Between two ribs of a cart's deck the sheet needs support, just where the lid of a battery tray rises underneath.

- The deck's side members are weldable steel tubes with their inner faces 390 mm apart. The support spans between them.
- Datum: the underside of the deck sheet. The lid's top lies 22.7 mm below it and must not be touched under load.
- Worst load: 1,000 N in the middle of the span, when the whole payload stands on one spot.
- Wet floors and spray.
- One per cart, 300 carts a year.

The lid leaves 22.7 mm of height, less whatever the support sags. A 20 x 20 x 1.5 mm tube in S235, sawn square to 390 mm, leaves a gap of 2.7 mm.

With 1,000 N in the middle and the ends taken as free to turn, the moment is 1,000 x 390/4 = 97.5 N m. On about 600 mm³ that is 164 MPa, some 70 % of yield. The sag is 1,000 x 390³ / (48 x 210,000 x 5,960) = 1 mm, so the lid stays clear.

A flat bar of the same height would be heavier for the same stiffness, and an open angle would twist under a load beside its web. The tube also gives the sheet a flat seat to be stitched to.

CAD program (OpenSCAD, mm):

```openscad
// Deck bearer, lying along x with the origin in its middle; the underside of the deck sheet is at z = 10.

$fn = 96;

DECK_W = 430;
DECK_TUBE = 20;
DECK_WALL = 1.5;
DECK_R = 2.5;

RIB_L = DECK_W - 2 * DECK_TUBE;

module rounded_rectangle(width, height, radius) {
    offset(r = radius)
        square([width - 2 * radius, height - 2 * radius], center = true);
}

// Hollow section along x, width along y
module tube(width, height, wall, radius, start, end) {
    translate([start, 0, 0])
        rotate([90, 0, 90])
            linear_extrude(height = end - start)
                difference() {
                    rounded_rectangle(width, height, radius);
                    rounded_rectangle(width - 2 * wall, height - 2 * wall, radius - wall);
                }
}

tube(DECK_TUBE, DECK_TUBE, DECK_WALL, DECK_R, -RIB_L / 2, RIB_L / 2);
```
